Inside the gearbox of our jig borer, a fork slides a pair of gears along its shaft to change speed. This fork is used in two places per machine, so 80 a year.

Take the shift rod's axis as datum. The rod measures 17.98 mm and has a 5 mm cross hole, at 73.6° to the line from rod to gear shaft. The gear shaft is parallel to the rod, 88.6 mm away. So is the next shift rod, also of 17.98 mm, 25 mm away along the line of the cross hole; in one of the two places it lies on the gear shaft's side. Between the two gears is a hardened steel neck, 35 mm in diameter and 20 mm wide, which turns at up to 1,430 rpm while the fork stands still.

The stroke is 42 mm. From a hand force of 40 N, an estimate still to be tested, the linkage makes about 150 N at the rod. Oil splashes everywhere. The fork has to be slipped over the neck from the side.

The gears' faces rub past the fork at 35 mm × π × 1,430 / 60 = 2.6 m/s or more. Tin bronze bears that against hardened steel with splash oil, so the fork needs no separate pads.

It is 19.8 mm thick, which leaves 0.2 mm in the 20 mm groove: free running, with little lost motion. The open mouth is 36 mm wide and clears the neck by 0.5 mm all round, because the fork should push the gears along and not carry them. The prongs are 8 mm wide and reach 6 mm past the shaft's centre, so they push on both sides of it and don't tip the gears.

The eye leaves 5.5 mm round the rod. There, 150 N × 88.6 mm = 13 N m causes at most 19 N/mm².

With 6 mm, the eye would touch the next shift rod in one of the two places: that rod's axis is 25 mm × sin 73.6° = 23.98 mm from the fork's middle line, and eye and rod would take up 15 + 8.99 = 23.99 mm. With 5.5 mm, they take up 14.5 + 8.99 = 23.49 mm, which leaves a gap of 0.5 mm.

A single cross hole serves both places, as the second fork is simply turned half round. The outline is the same through the whole thickness, so the fork is milled from bronze flat.

CAD program (FreeCAD, mm):

```python
"""Short shift fork."""

import FreeCAD as App
import Part
from FreeCAD import Vector

GEAR_SHAFTS = [(540, 310), (540, 210)]  # x and z, from the motor onward
FORK_W = 20
SHIFT_ROD_AT = [(565, 395), (515, 125)]
SHIFT_ROD_D = 18
FORK_SPANS = [Vector(*shaft) - Vector(*rod) for rod, shaft in zip(SHIFT_ROD_AT, GEAR_SHAFTS)]


def make_fork():
    """From its rod to the neck of a sliding wheel; it serves two stages."""
    near, far = sorted(span.Length for span in FORK_SPANS)
    eye, mouth, half = SHIFT_ROD_D / 2 + 5.5, 18, FORK_W / 2 - 0.1  # the eye clears the next shift rod by 0.5

    # The body, round about the rod
    side = [(0, eye), (near - 48, eye), (near - 24, mouth + 8), (far + 6, mouth + 8)]
    corners = [Vector(u, -v, -half) for u, v in side] + [Vector(u, v, -half) for u, v in side[::-1]]
    end = Part.Arc(corners[-1], Vector(-eye, 0, -half), corners[0]).toShape()
    profile = Part.Wire([end] + Part.makePolygon(corners).Edges)
    fork = Part.Face(profile).extrude(Vector(0, 0, 2 * half))
    for u, radius in [(near - 48, 20), (near - 24, 12), (far + 6, 3)]:
        upright = [e for e in fork.Edges if e.BoundBox.XLength < 0.01 and e.BoundBox.YLength < 0.01
                   and abs(e.CenterOfMass.x - u) < 0.01]
        fork = fork.makeFillet(radius, upright)

    # The open mouth
    corners = [Vector(near, -mouth, -half), Vector(far + 40, -mouth, -half),
               Vector(far + 40, mouth, -half), Vector(near, mouth, -half)]
    end = Part.Arc(corners[-1], Vector(near - mouth, 0, -half), corners[0]).toShape()
    profile = Part.Wire([end] + Part.makePolygon(corners).Edges)
    fork = fork.cut(Part.Face(profile).extrude(Vector(0, 0, 2 * half)))

    # The rod's bore, with lead-ins
    fork = fork.cut(Part.makeCylinder(SHIFT_ROD_D / 2, 2 * half, Vector(0, 0, -half)))
    rims = [e for e in fork.Edges if isinstance(e.Curve, Part.Circle) and abs(e.Curve.Radius - SHIFT_ROD_D / 2) < 0.01]
    fork = fork.makeChamfer(0.5, rims)

    # The pin hole; both stages have it on the same line
    way = Vector(FORK_SPANS[0].x, -FORK_SPANS[0].y, 0).normalize()
    return fork.cut(Part.makeCylinder(5 / 2, 90, way * -45, way))


result = make_fork()
Part.show(result)
```
